Shell round a mains-powered instrument tower that is cranked up and down, -22 to +48 mm. Datum at setting 0: x from the rear, y from the middle, z from the bench.

- Chassis front: x 47.5, M3 threads at y ±80, z 166 and 212. A screw head stands out at y -36.5, z 168.5.
- A full-width carriage parks in front: back at x 52, z 148 to 222. Beyond y ±100 its screw heads reach back to x 50.3.
- Two arms run forward: y ±93 to ±119, z 224 to 263.5. The shell goes on over them from the front.
- Fixed pedestal inside: y ±118, x 6 to 99, top z 90.5, at the front 76; no gap over 1 mm may open at its sides, beyond what the hub needs.
- Fixed crank hub, 12 mm, right side: x 25.5, z 30.5.
- Fixed base rails below: y ±100 to ±120, top z 19. Tube rack in front, from x 104.5.
- Drain trough on the front, x 76 to 103, top z 116, clips at y ±109.
- Separate rear panel; control panel on top, sloping 35° from z 321.
- Flame rating V-0. 1,000 a year.

A shell with this many openings, V-0 rated, is a moulding in flame-retardant ABS. The wall is 2.5 mm, and 2.2 mm round the ledge. The rear is open, so the core leaves that way and the walls have 0.6° of draft toward the front.

The tower is 250 mm wide and 76 deep. A notch from z 143 to 224 takes the parked carriage, and its back wall at x 50 lies flat on the chassis, where four screws hold it. A 9 mm hole there clears the protruding screw head. The arms' windows face forward, so the mould forms them without slides and the shell passes over the arms.

Below, a ledge reaches to x 103, over the pedestal's front, and carries the drain. Two webs inside it, their lower edges at z 105.5, give the trough's clips something to snap under.

The crank's hub stays put while the shell comes down over it. A slot, 14 mm wide, opens downward in the right wall for that; at full lift its top 17 mm stand open above the pedestal. It faces across the draw and needs the mould's one slide.

CAD program (FreeCAD, mm):

```python
"""Housing."""

import math
import FreeCAD as App
import Part
from FreeCAD import Vector

X, Y, Z = Vector(1, 0, 0), Vector(0, 1, 0), Vector(0, 0, 1)
SIDES = (1, -1)
CLEAR = {3: 3.4, 4: 4.5}  # clearance holes
LIFT_DOWN = 22
LIFT_X, WHEEL_Z = 25.5, 30.5
HALF, HOUSING_D, HOUSING_Z, SEAM_Z, SLOPE = 125, 76, 42, 321, 35
WALL, CORNER_R, DRAFT = 2.5, 3, 0.6
LEAN = math.tan(math.radians(DRAFT))
SIN, COS = math.sin(math.radians(SLOPE)), math.cos(math.radians(SLOPE))
NOTCH_X, NOTCH_Z0, NOTCH_Z1 = 50, 143, 224
LEDGE_X, LEDGE_Z, LEDGE_HALF, LEDGE_WALL = 103, 114.5, 123, 2.2
CATCH_Y, CATCH_T, CATCH_Z = 109.3, 1.6, 105.5  # webs in the ledge, under which the drain trough snaps
SLOT_W = 14
WINDOW_Y, WINDOW_Z0, WINDOW_Z1 = 91.5, 223, 264.3  # the arms pass here
HOUSING_SCREWS = [(y, z) for y in (80, -80) for z in (166, 212)]
WEB_X = NOTCH_X - WALL
SUPPLY_Y = -36.5
SUPPLY_Z = 141
SUPPLY_HOLES = 55


def side(y):
    return lambda u, v: Vector(u, y, v)


def front(x):
    return lambda u, v: Vector(x, u, v)


def plan(z):
    return lambda u, v: Vector(u, v, z)


def outline(plane, corners):
    """A polygon; a corner with a third number is rounded by that radius."""
    points = [plane(c[0], c[1]) for c in corners]
    bends = []
    for i, corner in enumerate(corners):
        p = points[i]
        radius = corner[2] if len(corner) > 2 else 0
        if radius:
            a = (points[i - 1] - p).normalize()
            b = (points[(i + 1) % len(points)] - p).normalize()
            half = a.getAngle(b) / 2
            reach = radius / math.tan(half)
            middle = p + (a + b).normalize() * (radius / math.sin(half) - radius)
            bends.append((p + a * reach, middle, p + b * reach))
        else:
            bends.append((p,))
    edges = []
    for i, bend in enumerate(bends):
        if len(bend) == 3:
            edges.append(Part.Arc(*bend).toShape())
        edges.append(Part.LineSegment(bend[-1], bends[(i + 1) % len(bends)][0]).toShape())
    return Part.Wire(edges)


def panel(plane, u0, u1, v0, v1):
    return outline(plane, [(u0, v0), (u1, v0), (u1, v1), (u0, v1)])


def prism(wire, path):
    return Part.Face(wire).extrude(path)


def holes(points, way, d, depth):
    """Holes into the face that looks along way."""
    return [Part.makeCylinder(d / 2, depth, Vector(*p), way * -1) for p in points]


SUPPLY_SCREWS = [(SUPPLY_Y, SUPPLY_Z + s * SUPPLY_HOLES / 2) for s in SIDES]


def housing_body(inset, past=0):
    """The housing with its drain ledge, inset from the outside; past carries it on through the open top, bottom and rear."""
    wide = lambda x, half=HALF - inset: half - x * LEAN
    low = lambda x: HOUSING_Z + x * LEAN - past
    high = lambda x: SEAM_Z - x * SIN / COS + past
    face, notch, run = HOUSING_D - inset, NOTCH_X - inset, (HOUSING_D - NOTCH_X) * LEAN
    thin = inset * LEDGE_WALL / WALL
    ledge, start, radius = LEDGE_X - thin, HOUSING_D - 2 * CORNER_R, CORNER_R - inset

    tower = prism(outline(side(-HALF - 1), [(-past, low(-past)), (face, low(face)), (face, NOTCH_Z0 - inset - run), (notch, NOTCH_Z0 - inset), (notch, NOTCH_Z1 + inset),
                                            (face, NOTCH_Z1 + inset + run), (face, high(face)), (-past, high(-past))]), Y * (2 * (HALF + 1)))
    tower = tower.common(prism(outline(plan(0), [(-past, -wide(-past)), (face, -wide(face), radius), (face, wide(face), radius), (-past, wide(-past))]), Z * (2 * SEAM_Z)))

    half = LEDGE_HALF - thin
    skirt = prism(outline(side(-HALF), [(start, low(start)), (ledge, low(ledge)), (ledge, ledge_top(ledge)), (start, ledge_top(start))]), Y * (2 * HALF))
    skirt = skirt.common(prism(outline(plan(0), [(start, -wide(start, half)), (ledge, -wide(ledge, half), radius), (ledge, wide(ledge, half), radius), (start, wide(start, half))]), Z * SEAM_Z))
    return tower.fuse(skirt).removeSplitter()


def ledge_top(x):
    return LEDGE_Z - (x - HOUSING_D) * LEAN


def arm_window(s):
    """The opening through which an arm leaves the housing."""
    x0, x1, run = WEB_X - 1, HOUSING_D + 1, (HOUSING_D - WEB_X + 2) * LEAN
    window = prism(outline(plan(0), [(x0, s * WINDOW_Y), (x1, s * (WINDOW_Y + run)), (x1, s * (HALF - WALL - x1 * LEAN)), (x0, s * (HALF - WALL - x0 * LEAN))]), Z * SEAM_Z)
    return window.common(prism(outline(side(-HALF), [(x0, WINDOW_Z0), (x1, WINDOW_Z0 + run), (x1, WINDOW_Z1 - run), (x0, WINDOW_Z1)]), Y * (2 * HALF)))


def wheel_slot(reach):
    """The slot in the right wall that comes down over the handwheel's hub."""
    top = WHEEL_Z + LIFT_DOWN
    r = SLOT_W / 2
    at = side(HALF - WALL - 1)
    a, b = at(LIFT_X - r, WHEEL_Z), at(LIFT_X + r, WHEEL_Z)
    c, d = at(LIFT_X + r, top), at(LIFT_X - r, top)
    slot = Part.Wire([
        Part.Arc(a, at(LIFT_X, WHEEL_Z - r), b).toShape(),
        Part.LineSegment(b, c).toShape(),
        Part.Arc(c, at(LIFT_X, top + r), d).toShape(),
        Part.LineSegment(d, a).toShape(),
    ])
    return prism(slot, Y * reach)


def catch_webs():
    """Two webs across the ledge, from its front wall to the housing's."""
    x0, x1 = HOUSING_D - WALL, LEDGE_X - LEDGE_WALL
    run = (x1 - x0) * LEAN
    body = housing_body(0)
    webs = []
    for s in SIDES:
        near = panel(front(x1), s * CATCH_Y, s * (CATCH_Y + CATCH_T), CATCH_Z, LEDGE_Z + 1)
        far = panel(front(x0), s * (CATCH_Y + run), s * (CATCH_Y + CATCH_T - run), CATCH_Z + run, LEDGE_Z + 1 - run)
        webs.append(Part.makeLoft([near, far], True, True).common(body))
    return webs


housing = housing_body(0)
for tool in [housing_body(WALL, 5), *map(arm_window, SIDES), wheel_slot(5)]:
    housing = housing.cut(tool)
for web in catch_webs():
    housing = housing.fuse(web)
housing = housing.removeSplitter()
for hole in holes([(NOTCH_X, *p) for p in HOUSING_SCREWS], X, CLEAR[3], WALL):
    housing = housing.cut(hole)
for hole in holes([(NOTCH_X, *SUPPLY_SCREWS[0])], X, 9, WALL):
    housing = housing.cut(hole)

result = housing
Part.show(result)
```
